On an indoor rover, a lid of 80 mm width hinges at its rear edge on this block. Datum: on the floor, straight below the hinge axis, y to the rear, in mm. The axis is 29 up. The lid has two ears with inner faces at x ±32, each turning on a 4 mm sleeve that an M3 screw clamps against the block. At upright, 90 degrees, the lid's tails must stop against the plane y = 0, between 4.4 and 6.5 below the axis, over the ears' width.

M3 threads in the floor lie at x ±34, y -9. Between them a circuit board takes up x -23 to 25, up to y -8, and its bundle of motor leads has to pass through the block. A careless hand may push the upright lid backward with 5 N, 128 above the axis. One block is needed a year.

The 5 N push acts 157 mm above the floor, which makes 785 N mm at the block's foot. The tails press with 98 N (5 x 128/6.5); upright-printed PLA bears both.

The body is 8 mm deep and 63.2 mm wide, so each ear has 0.4 mm of play. Its top is round about the axis to let the lid turn. Below that, a wall runs out to the full 80 mm with its rear face at y = 0, where the tails land.

A 26 mm wide arch lets the leads through. Its gabled top prints without support. The legs beside it keep at least 37 x 8 mm, so the push bends them to about 2 MPa across the layers.

Two feet, 4 mm thick, reach forward on either side of the board. The screws are 13 mm ahead of the body's rear edge and see about 30 N each. The hinge inserts are sunk 0.5 mm to centre the sleeves.

The model, in FreeCAD:

```python
"""Hinge block. Origin: on the floor of the tray, under the middle of the hinge axis."""

import FreeCAD as App
import Part
from FreeCAD import Vector

M3_CLEAR = 3.4
INSERT_D, INSERT_L, INSERT_RELIEF = 4.0, 4.0, 3.2  # M3 heat-set insert
SLEEVE_PILOT = 0.5
TYRE_D = 90
AXLE_Z = TYRE_D / 2
BASE_T = 5
UNDER = AXLE_Z + 18
FLOOR = UNDER + BASE_T
DECK_W = 80
HINGE_Z = 97
KNUCKLE_R = 4
EAR_W = 8
HINGE_PLAY = 0.4
BLOCK_END = DECK_W / 2 - EAR_W - HINGE_PLAY
HINGE_WALL = 5.5
HINGE_SCREWS = [(x, -9) for x in (-34, 34)]
HINGE_FOOT_T, HINGE_ARCH_W = 4, 26


def block(x0, x1, y0, y1, z0, z1):
    """A box between two corners."""
    return Part.makeBox(x1 - x0, y1 - y0, z1 - z0, Vector(x0, y0, z0))


def round_bar(d, z0, z1, at=((0, 0),)):
    """Upright cylinders from z0 to z1."""
    return [Part.makeCylinder(d / 2, z1 - z0, Vector(x, y, z0)) for x, y in at]


h, between = HINGE_Z - FLOOR, BLOCK_END
hinge = block(-DECK_W / 2, DECK_W / 2, -HINGE_WALL, 0, 0, h - KNUCKLE_R - HINGE_PLAY)

p1 = Vector(-between, -KNUCKLE_R, h)
p2 = Vector(-between, -KNUCKLE_R, 0)
p3 = Vector(-between, KNUCKLE_R, 0)
p4 = Vector(-between, KNUCKLE_R, h)
top = Vector(-between, 0, h + KNUCKLE_R)
profile = Part.Wire([
    Part.LineSegment(p1, p2).toShape(),
    Part.LineSegment(p2, p3).toShape(),
    Part.LineSegment(p3, p4).toShape(),
    Part.Arc(p4, top, p1).toShape(),
])
knuckle = Part.Face(profile).extrude(Vector(2 * between, 0, 0))

feet = []
for x, y in HINGE_SCREWS:
    yc = y / 2 - 1
    foot = block(x - 5, x + 5, yc - 7.5, yc + 7.5, 0, HINGE_FOOT_T)
    upright = [e for e in foot.Edges if e.BoundBox.ZLength > HINGE_FOOT_T / 2]
    feet.append(foot.makeFillet(2, upright))

hinge = hinge.multiFuse([knuckle] + feet).removeSplitter()

for hole in round_bar(M3_CLEAR, 0, HINGE_FOOT_T, HINGE_SCREWS):
    hinge = hinge.cut(hole)

# Gabled arch for the leads
w = HINGE_ARCH_W / 2
points = [(-w, 0), (w, 0), (w, 11), (4, 7 + w), (-4, 7 + w), (-w, 11), (-w, 0)]
outline = Part.makePolygon([Vector(x, -HINGE_WALL, z) for x, z in points])
hinge = hinge.cut(Part.Face(outline).extrude(Vector(0, 2 * HINGE_WALL, 0)))

for side in (-1, 1):
    for d, depth in ((INSERT_D, SLEEVE_PILOT + INSERT_L), (INSERT_RELIEF, INSERT_L + 2.5)):
        hinge = hinge.cut(
            Part.makeCylinder(d / 2, depth, Vector(side * between, 0, h), Vector(-side, 0, 0))
        )

result = hinge.removeSplitter()
Part.show(result)
```
